This is the top of a small pump box. Heights are from the box's underside, x and y from its middle. The lower shell meets it at 23.5 mm, 116.6 x 74.6 mm with 23.3 mm corners and a tongue 1.5 mm high. A window 107 x 65 x 1.2 mm lies flush with the top, at 40 mm. The circuit board's upper face is at 33.8 mm, with screw holes at (49, ±10.5) and (-22, ±24); foam pushes it upward. The lower shell's rear screws come up at (-35, ±28.5), from 23.5 mm. A light block, 34 x 54 mm, rises from the board at x = 1 nearly to the window, and three 8 mm touch springs reach it at x = 40, y = 0 and ±17. At the +x end a USB-C plug, 12.35 x 6.5 mm, enters at 30.6 mm; at the other, a 9.4 mm air port crosses the joint. 30,000 a year.

The window and the board need one firm plate between them, so a 1.6 mm deck closes the shell at 37.2 mm. Above it, a recess takes the window with 0.15 mm all round and leaves a rim about 4.3 mm wide.

Four short bosses reach 3.4 mm down to the board, so the foam's push goes into the deck. Two long ones reach 13.7 mm down to the rear screws. Their holes run right through from above, which keeps them thin-walled, and the window hides them.

The deck has a 34.3 x 54.3 mm opening for the light block and three of 9.2 mm for the springs. The end wall has a 12.6 x 6.8 mm opening for the USB plug, and the other end a half-round notch for the port. A step inside the lower edge takes the lower shell's tongue.

ABS with 2 mm walls is injection moulded, with a slide for the USB opening, and then sprayed silver.

CAD program (build123d, mm):

```python
"""Upper shell. The silver rim, and the deck that carries face and board."""

from math import radians, tan
from build123d import *

DRAFT = 1
RIB_DRAFT = 0.6
PLAY = 0.1  # a side, between mouldings
CASE_L, CASE_W, CASE_R, CASE_H = 116, 74, 23, 40
SPLIT = 23.5
WALL = 2
RIM_R = 2
RIM_W = 4.5
FACE_T, DECK_T, TONGUE, TONGUE_H = 1.2, 1.6, 0.9, 1.5
KEY_X = 40
KEY_PITCH = 17
KEYS = [(KEY_X, KEY_PITCH * k) for k in (1, 0, -1)]
FIGURE_X = 1
MASK_L = 34
MASK_W = 54
BOARD_T = 1.6
BOARD_TOP = 33.8
BOARD_Z = BOARD_TOP - BOARD_T
BOARD_SCREWS = [(-22, -24), (-22, 24)]
FRONT_SCREWS, REAR_SCREWS = [(49, -10.5), (49, 10.5)], [(-35, -28.5), (-35, 28.5)]
BOSS_D = 4.6
SCREW_D = 2
PILOT_D = 1.5
PILOT_DEPTH = 7
SPRING_D = 8
USB_H = 3.26
PORT_D = 9.4
SWELL = (CASE_H - SPLIT) * tan(radians(DRAFT))


def post(x, y, z0, z1, d, draft=RIB_DRAFT):
    """A round boss or hole from its root at z0 to its tip at z1, where it is d across."""
    return Solid.make_cone(d / 2 + abs(z1 - z0) * tan(radians(draft)), d / 2, abs(z1 - z0), Plane((x, y, z0), z_dir=(0, 0, z1 - z0)))


def blank(corners):
    """A flat face from corners (x, y, radius)."""
    face = Face(Wire.make_polygon([(x, y, 0) for x, y, _ in corners]))
    for x, y, radius in corners:
        if radius:
            face = face.fillet_2d(radius, [face.vertices().sort_by_distance((x, y, 0))[0]])
    return face


def oblong(length, width, radius):
    return [(length / 2 * i, width / 2 * k, radius) for i, k in ((-1, -1), (1, -1), (1, 1), (-1, 1))]


DECK_Z = CASE_H - FACE_T - DECK_T
USB_Z = BOARD_Z - USB_H / 2


def plan(inset, z):
    """The case's outline at height z, so far inside its widest line."""
    inset -= SWELL
    return Pos(0, 0, z) * blank(oblong(CASE_L - 2 * inset, CASE_W - 2 * inset, CASE_R - inset))


def port_notch():
    return Solid.make_cylinder(PORT_D / 2 + PLAY, 6, Plane((-CASE_L / 2 - 2, 0, SPLIT), z_dir=(1, 0, 0)))


def deck_room():
    with BuildPart() as room:
        extrude(plan(WALL, SPLIT), DECK_Z - SPLIT, taper=DRAFT)
    return room.part


room = deck_room()
with BuildPart() as shell:
    extrude(plan(0, SPLIT), CASE_H - SPLIT, taper=DRAFT)
    fillet(shell.edges().group_by(Axis.Z)[-1], RIM_R)
    add(room, mode=Mode.SUBTRACT)
    extrude(plan(WALL - TONGUE - 1.5 * PLAY, SPLIT), TONGUE_H + 0.2, taper=3, mode=Mode.SUBTRACT)
    extrude(plan(RIM_W + SWELL - 1.5 * PLAY, CASE_H - FACE_T), FACE_T, taper=-3, mode=Mode.SUBTRACT)
    for screws, tip in ((FRONT_SCREWS + BOARD_SCREWS, BOARD_TOP), (REAR_SCREWS, SPLIT)):
        add([post(x, y, DECK_Z, tip, BOSS_D) for x, y in screws])
        add([post(x, y, tip, min(tip + PILOT_DEPTH, DECK_Z + DECK_T), PILOT_D) for x, y in screws], mode=Mode.SUBTRACT)
    add([post(x, y, DECK_Z + DECK_T, SPLIT + PILOT_DEPTH, SCREW_D + 0.3) for x, y in REAR_SCREWS], mode=Mode.SUBTRACT)
    with BuildSketch(Plane.XY.offset(DECK_Z)):
        with Locations(KEYS):
            Circle(SPRING_D / 2 + 0.6)
        with Locations((FIGURE_X, 0)):
            RectangleRounded(MASK_L + 0.3, MASK_W + 0.3, 2)
    extrude(amount=DECK_T, taper=-3, mode=Mode.SUBTRACT)
    add(port_notch(), mode=Mode.SUBTRACT)
    with BuildSketch(Plane.YZ.offset(CASE_L / 2 - WALL - 1)):
        with Locations((0, USB_Z)):
            RectangleRounded(12.6, 6.8, 2)  # takes a USB Type-C plug's overmould, 12.35 x 6.5
    extrude(amount=WALL + 2, taper=-DRAFT, mode=Mode.SUBTRACT)

result = shell.part
```
